- A hinged flap that carries a control transformer on its back and tilts forward 66° to bring it out. 200 a year.
- Datum: window's middle x = 0, pad z = 0, flap's rear face y = 0 against the fixed panel, forward positive.
- It covers a window 290 mm wide, z = 80 to 538.
- Hinge axis: y = 6, z = 50, with barrels at x = −119 and 107.
- Two M6 screws at x = ±153, z = 668 hold it shut. Their heads are 14.2 mm across.
- Transformer: about 20 kg, an estimate; four M8 at x = −88.5 and 76.5, z = 256 and 510.
- M10 earth bolt at x = −6, z = 214; M4 fuse-block screw at x = −88.5, z = 114. It also carries a pull handle and a damper.
- A folding stay pivots on a 6 mm pin at y = 14.7, z = 384, beside the flap at x = 169. With 25 kg on it, it pulls about 245 × 270/314 = 210 N at full tilt.
- Earthed; indoors of an outdoor cabinet.

The flap is both door and bracket. It must lie flat on the fixed panel and still not bend under 20 kg when it hangs out at 66°. I fold it from 2.66 mm mild steel, laser cut, with a 25 mm flange down each side. The flanges point forward, which leaves the rear face flat.

At 330 mm wide it laps the window by 20 mm on each side. It runs from z = 55, where the hinge barrels are welded on, up to 680.

The right flange also carries the stay's pivot. Its 6.3 mm hole, 14.7 mm forward, has 7 mm of metal left to the edge.

Both flanges stop at z = 656, below the closing screws. Carried higher, their bends would begin just under the edge of the screws' 14.2 mm heads. The screw holes are 7.6 mm, which allows for welded hinges that sit a little off.

The flap is powder coated with its welded fittings, and left bare at its earth points.

The model, in OpenSCAD:

```openscad
// Tilt panel. x and z are the brief's; y = 0 is the rear face, but forward is -y here.

$fn = 96;
eps = 0.01;

T = 2.66;  // 12 gauge sheet, and its inside bend radius
BEND = 2 * T;  // outside bend radius
RELIEF = 3;  // width of a bend relief

// clearance holes
CLEAR_4 = 4.5;
CLEAR_6 = 6.6;
CLEAR_8 = 9;
CLEAR_10 = 11;

PANEL_Y = 381;
BAY_Y = PANEL_Y + T;
TILT_X = 491;
TILT_W = 330;
TILT_TOP = 680;
TILT_FLANGE = 25;
TILT_Z = 50;
TILT_SCREW_Z = 668;
TILT_SCREWS = 306;
LINK_FOOT = [369, 384];
LINK_HOLE = 6.3;
VT_X = 485;
VT_Z = 383;
VT_BOLTS = [165, 254];
VT_EARTH_Z = 214;
FUSE_BLOCK_AT = [VT_X - VT_BOLTS[0] / 2, 114];

half = TILT_W / 2;
foot = TILT_Z + 5.1;
shoulder = TILT_SCREW_Z - 12;

function pair(spacing, middle = 0) = [middle - spacing / 2, middle + spacing / 2];
function grid(xs, ys) = [for (x = xs, y = ys) [x, y]];

// A plate from y = -depth up to y = top, with its two upper corners rounded.
module rounded_top(width, depth, top, r) {
    hull() {
        for (x = pair(width - 2 * r))
            translate([x, top - r]) circle(r);
        translate([-width / 2, -depth]) square([width, eps]);
    }
}

// The section of bent sheet: a web along y = 0 and a flange at each side.
module folded() {
    difference() {
        rounded_top(TILT_W, TILT_FLANGE, 0, BEND);
        rounded_top(TILT_W - 2 * T, TILT_FLANGE + 1, -T, T);
    }
}

// A box between two values on each axis.
module block(x, y, z) {
    translate([x[0], y[0], z[0]])
        cube([x[1] - x[0], y[1] - y[0], z[1] - z[0]]);
}

// Round holes through the web, at [x, z] places.
module pierce(places, d) {
    for (p = places)
        translate([p[0], 0, p[1]])
            rotate([90, 0, 0])
                cylinder(h = 4 * T, d = d, center = true);
}

module tilt_panel() {
    difference() {
        union() {
            translate([0, 0, foot])
                linear_extrude(height = shoulder - foot) folded();
            block(pair(TILT_W - 2 * BEND - 2), [-T, 0], [shoulder - eps, TILT_TOP]);
            block(pair(TILT_W - 2), [-T, 0], [shoulder + RELIEF, TILT_TOP]);
        }
        pierce(grid(pair(TILT_SCREWS), [TILT_SCREW_Z]), CLEAR_6 + 1);
        pierce(grid(pair(VT_BOLTS[0], VT_X - TILT_X), pair(VT_BOLTS[1], VT_Z)), CLEAR_8);
        pierce([[VT_X - TILT_X, VT_EARTH_Z]], CLEAR_10);
        pierce([[FUSE_BLOCK_AT[0] - TILT_X, FUSE_BLOCK_AT[1]]], CLEAR_4);

        // link hole, in the +x flange only
        translate([half, LINK_FOOT[0] - BAY_Y, LINK_FOOT[1]])
            rotate([0, 90, 0])
                cylinder(h = 4 * T, d = LINK_HOLE, center = true);
    }
}

tilt_panel();
```
